The bobbin of a transformer coil is a box round a core limb, with a cheek at each end to hold the turns. Yours is the box's top or bottom wall, and it also has to stop both cheeks from sliding off outward.

From the wall's centre, y along the coil:
- the limb is 36 mm wide and 100 mm high, centred in the height of the cheeks' openings, and the box's top and bottom walls lie between it and the openings' edges; the box's side walls and a packing wedge bring the outside width to 42 mm;
- each cheek is 2 mm thick, its outer face at y = ±55.5, with an opening 42.2 mm wide and 104.6 mm high;
- steel edges of the frame stand at y = ±59.5.

The cheeks are in place first, so your part must pass through their openings. While the coil is wound, allow 100 N outward on each cheek, shared by the top and bottom walls. In service it sees 140 °C and must insulate. 6,000 a year.

Ears at the four corners can hold the cheeks without screws or glue. The plate is 42 mm wide between the cheeks and 58 mm across the ears, so each ear overlaps its cheek by about 8 mm. It goes through the 104.6 mm high opening on edge and is then turned flat.

Each ear is 3 mm long and ends at y = 58.5, 1 mm short of the frame. With four ears to a cheek, each takes 25 N. A corner relief leaves 2.25 mm at the root: 25 × 4.3 / (2 × 2.25² / 6) = 64 MPa, which glass-epoxy carries easily.

I use 2 mm G10 laminate, ordered in a grade that stands 140 °C. It is routed from sheet, and the 3 mm round reliefs let the cutter finish the inner corners so that the cheek seats against the ear's flat.

The model, in OpenSCAD:

```openscad
// Ear plate.

$fn = 96;

LIMB = 36;
WINDOW_L = 118;
BOARD = 2;
FORMER_W = LIMB + 3 * BOARD;
FORMER_L = WINDOW_L - 1;
EAR_W = 58;
EAR_L = 3;
RELIEF_D = 3;
CHEEK_Y = FORMER_L / 2 - EAR_L;

module outline() {
    difference() {
        union() {
            square([FORMER_W, FORMER_L], center = true);
            for (y = [-1, 1])
                translate([0, y * (FORMER_L - EAR_L) / 2])
                    square([EAR_W, EAR_L], center = true);
        }
        // corner reliefs
        for (x = [-1, 1], y = [-1, 1])
            translate([x * (FORMER_W / 2 + RELIEF_D / 4), y * (CHEEK_Y - RELIEF_D / 4)])
                circle(d = RELIEF_D);
    }
}

linear_extrude(height = BOARD, center = true)
    outline();
```
